Each rotor motor of our spraying drone is clamped to the end of an arm tube. I need a cover that keeps spray and mud off that clamp.

Origin where the motor's axis crosses the tube's, x outward, z up. The tube is 52 mm across, comes in from -x and ends at x = 42. The clamp's upper half fills x ±41, y ±34, from the motor's flat underside at z = 56 down to z = 1. The lower half lies round the tube and is 59 mm across. Both halves have bosses for the clamp's own screws at (±36.5, ±30.5): the upper ones are 10 mm across at z = 56 and taper downward, the lower ones are 9 mm across at z = -1. At z = -31 the clamp ends in four bosses with M3 threads, open downward, at (±20, ±20). The cover goes on from below, after the arm is complete.

On two of the four motors a spray unit of about 0.5 kg hangs from the same four screws. Its 52 mm square plate bears on the cover's underside. In flight it pulls with up to 1.6 times its weight. We need 80,000 a year.

Since it goes on from below, the cover is an open cup that is pushed up round the clamp. One end wall has a U-shaped slot for the tube: 52.6 mm wide at the tube, so 0.3 mm free at its sides and below, and 54.8 mm at the top.

By itself the cover doesn't keep spray and mud off the clamp: above the tube the slot stays open, 30 mm high and up to 54.8 mm wide, and so do the corners beside the tube's upper half. The tube has to pass there as the cover goes on, so the clamp's designer is asked for a pad of closed-cell foam, 12 mm thick and 64 mm wide, that fills this opening from the motor down to z = 1, with an arch cut out for the tube. Over its lowest 10 mm the pad thins to 9 mm, so that the cover's rim slides past it and doesn't push it up. It is glued to the clamp's end before the motor goes onto the tube, and the cover's end wall squeezes it into the 9.8 mm between them. Water that gets in would stand 4.7 mm deep before it ran out at the slot, so the floor has a 5 mm drain hole at (35, 0), beside the spray unit's plate.

It is moulded in PA6-GF30. The floor is squeezed between the bosses and the spray unit's plate, and the glass limits how far it creeps under the screws. The unit's pull of 0.5 × 9.81 × 1.6 = 8 N is small beside that.

Outside, the cup is 100 × 77.2 mm at its rim. The walls are 2.2 mm thick, and 1.7 mm in the side panels. They clear the clamp's sides by 2.4 mm at the rim, but the screw bosses of its lower half by only 0.4 mm. The play in the cover's screw holes can take 0.2 mm of that, so the sides may warp inward by no more than the other 0.2 mm. The floor's outer edge has a 5 mm radius and the inner one 2.8 mm, so the wall stays even round the corner. Walls draft 1° toward the floor. The slot runs out at the rim and the shallow side panels run the full height, so the mould opens straight, without slides.

CAD program (FreeCAD, mm):

```python
"""Pod. The black cup round the clamp, with a sunk panel in each side."""

import math

import FreeCAD as App
import Part
from FreeCAD import Vector

TUBE_D = 52
DRAFT = 1
CLEAR = {3: 3.4, 4: 4.5, 5: 5.5, 6: 6.6, 8: 9, 10: 11}


def corners(x, y, cx=0, cy=0):
    return [(cx + i * x, cy + j * y) for i in (1, -1) for j in (1, -1)]


def rect(x0, x1, y0, y1, z, r=0):
    if not r:
        return Part.makePolygon([Vector(x0, y0, z), Vector(x1, y0, z), Vector(x1, y1, z),
                                 Vector(x0, y1, z), Vector(x0, y0, z)])
    up = Vector(0, 0, 1)
    return Part.Wire([
        Part.makeCircle(r, Vector(x1 - r, y1 - r, z), up, 0, 90),
        Part.makeLine(Vector(x1 - r, y1, z), Vector(x0 + r, y1, z)),
        Part.makeCircle(r, Vector(x0 + r, y1 - r, z), up, 90, 180),
        Part.makeLine(Vector(x0, y1 - r, z), Vector(x0, y0 + r, z)),
        Part.makeCircle(r, Vector(x0 + r, y0 + r, z), up, 180, 270),
        Part.makeLine(Vector(x0 + r, y0, z), Vector(x1 - r, y0, z)),
        Part.makeCircle(r, Vector(x1 - r, y0 + r, z), up, 270, 360),
        Part.makeLine(Vector(x1, y0 + r, z), Vector(x1, y1 - r, z)),
    ])


def prism(x0, x1, y0, y1, z0, z1, r=0, draft=DRAFT):
    """The rectangle from z0 to z1, narrowing toward z1."""
    d = abs(z1 - z0) * math.tan(math.radians(draft))
    start = rect(x0, x1, y0, y1, z0, r)
    end = rect(x0 + d, x1 - d, y0 + d, y1 - d, z1, r - d if r else 0)
    return Part.makeLoft([start, end], True, True)


def fillet_bottom(solid, r):
    bottom = min(solid.Faces, key=lambda f: f.CenterOfMass.z)
    return solid.makeFillet(r, bottom.Edges)


BASE_Z = 56
POD_SCREWS, POD_FLOOR, POD_WALL = corners(20, 20), -31, 2.2
POD_DRAIN, DRAIN_D = (35, 0), 5             # beside the spray unit's plate

low = POD_FLOOR - POD_WALL
pod = fillet_bottom(prism(-53, 47, -38.6, 38.6, BASE_Z, low, 8), 5)

room = prism(POD_WALL - 53, 47 - POD_WALL, POD_WALL - 38.6, 38.6 - POD_WALL,
             BASE_Z, POD_FLOOR, 8 - POD_WALL)
room = fillet_bottom(room, 5 - POD_WALL)
pod = pod.cut(room)

# the tube's opening: round below, widening toward the top
tube_r = (TUBE_D + 0.6) / 2
opening = Part.Wire([
    Part.Arc(Vector(-60, -tube_r, 0), Vector(-60, 0, -tube_r), Vector(-60, tube_r, 0)).toShape(),
    Part.makeLine(Vector(-60, tube_r, 0), Vector(-60, 27.4, BASE_Z)),
    Part.makeLine(Vector(-60, 27.4, BASE_Z), Vector(-60, -27.4, BASE_Z)),
    Part.makeLine(Vector(-60, -27.4, BASE_Z), Vector(-60, -tube_r, 0)),
])
pod = pod.cut(Part.Face(opening).extrude(Vector(15, 0, 0)))

# the sunk side panels
for y0, y1 in ((36.5, 45), (-45, -36.5)):
    pod = pod.cut(prism(-14, 26, y0, y1, low, BASE_Z))

for x, y in POD_SCREWS:
    pod = pod.cut(Part.makeCylinder(CLEAR[3] / 2, POD_WALL, Vector(x, y, low)))
pod = pod.cut(Part.makeCylinder(DRAIN_D / 2, POD_WALL, Vector(*POD_DRAIN, low)))

result = pod.removeSplitter()
Part.show(result)
```
